It shows the load on a hanging balance, against ticks on both sides of a slot. Datum: the plate's front face at the zero line; y runs backwards.

- The plate is 0.8 mm thick. Its slot is 5.5 mm wide and round-ended, and reaches 8 mm above the zero line and 98.5 mm below.
- Half-kilogram dashes lie 4.6 to 5.6 mm from the slot's centre line.
- The part is driven by a 2 mm strip standing edge-on behind the plate, its edge at y = 3.7. A tang on it, 3 mm high, points forward, centred 16 mm below the zero line. The strip's own guide edge, lower down, runs at y = 1.2.
- From 8 mm below the zero line upwards, a spring fills the space behind y = 3.5.
- It goes in from the front once the case is shut, is slid up to 1.2 mm either way to read zero, and is then fixed for good.
- It travels 96.5 mm down and 1.5 mm up, and must resist the spring's slight twist.
- The case's bottom wall lies 108.2 to 109 mm below the zero line. What reaches it on the way down passes through a slit 5.8 mm wide, open back to y = 4.5.
- 50,000 a year.

Since the case is already shut, the part has to enter through the slot and be fixed from the front. I fold it from 1 mm S235 strip: a face with two tips, 0.5 mm off the plate, then a fold through the slot and a leg down behind. It is pierced and blanked, stepped and folded on a multi-slide, then blackened and oiled.

The strip through the slot is 4.6 mm wide. With 0.45 mm on each side, the fold guides the pointer and takes up the twist. Its inside radius is 1 mm, one thickness.

The leg has a hole, 5.4 by 2.2 mm, over the 3 mm tang, which gives the 1.2 mm of setting either way before the tang is staked.

Past the spring, the leg steps back 1.2 mm to lie on the strip's edge. Without the step, a staked head 0.4 mm high would stand 0.3 mm from the plate, nearer than the strip's guide edge at 0.4 mm, and would rub first.

The part in CadQuery (millimetres):

```python
"""Pointer. The origin is on the plate's front face, 27 mm below the zero line; z runs up. The runner is the strip that drives it."""

from math import cos, radians, sin
import cadquery as cq

zero_z = 27
pointer_y, pointer_t, pointer_r = -0.5, 1, 1
pointer_span, wing_top, wing_bottom, wing_top_r, wing_bottom_r = 12.6, 2, -2.2, 12, 5
stem_w, stem_l = 4.6, 4.2
tang = 3
tang_play = 0.2
tang_z = 11
zero_set, leg_web = 1.2, 1.5  # in the shut case it is slid up or down by so much until it reads zero, and then staked
jog, jog_angle, jog_clear = 1.2, 30, 2  # above its slot the leg steps back, so that the stake lies well behind the runner's guide edge
leg_back, leg_end = pointer_y + 2 * pointer_r + pointer_t, tang_z - tang / 2 - zero_set - leg_web
foot_back, foot_top = leg_back + jog, tang_z + tang / 2 + zero_set + jog_clear
jog_r = pointer_r + pointer_t / 2
jog_l = (jog - 2 * jog_r * (1 - cos(radians(jog_angle)))) / sin(radians(jog_angle))
jog_top = foot_top + 2 * jog_r * sin(radians(jog_angle)) + jog_l * cos(radians(jog_angle))
runner_t = 2


def pointer_outline():
    """The face about the line of its tips."""
    x, tip = stem_w / 2, pointer_span / 2
    return (
        cq.Workplane("XZ", origin=(0, pointer_y, zero_z))
        .moveTo(-x, -stem_l)
        .lineTo(x, -stem_l)
        .lineTo(x, wing_bottom)
        .radiusArc((tip, 0), -wing_bottom_r)
        .radiusArc((x, wing_top), -wing_top_r)
        .lineTo(-x, wing_top)
        .radiusArc((-tip, 0), -wing_top_r)
        .radiusArc((-x, wing_bottom), -wing_bottom_r)
        .close()
    )


fold_z = zero_z + wing_top
bend = (jog_r * (1 - cos(radians(jog_angle))), -jog_r * sin(radians(jog_angle)))
leg = (
    cq.Workplane("YZ")
    .moveTo(leg_back - pointer_t / 2, fold_z)
    .lineTo(leg_back - pointer_t / 2, jog_top)
    .tangentArcPoint(bend, relative=True)
    .line(jog_l * sin(radians(jog_angle)), -jog_l * cos(radians(jog_angle)))
    .tangentArcPoint(bend, relative=True)
    .lineTo(foot_back - pointer_t / 2, leg_end)
    .wire()
)

pointer = pointer_outline().extrude(pointer_t).edges("|Y").edges("not >Z").fillet(pointer_t / 2)

# the fold guides it in the slot
fold = (
    cq.Workplane("XY", origin=(0, 0, fold_z))
    .center(0, pointer_y - pointer_t / 2)
    .rect(stem_w, pointer_t)
    .revolve(180, (0, pointer_r + pointer_t / 2, 0), (-1, pointer_r + pointer_t / 2, 0))
)
back = (
    cq.Workplane("XY", origin=(0, leg_back - pointer_t / 2, fold_z))
    .rect(stem_w, pointer_t)
    .sweep(leg)
)
slot = cq.Workplane("XY", origin=(0, foot_back - pointer_t, tang_z)).box(
    runner_t + tang_play, pointer_t, tang + 2 * zero_set, centered=(True, False, True)
)

result = pointer.union(fold).union(back).cut(slot)
```
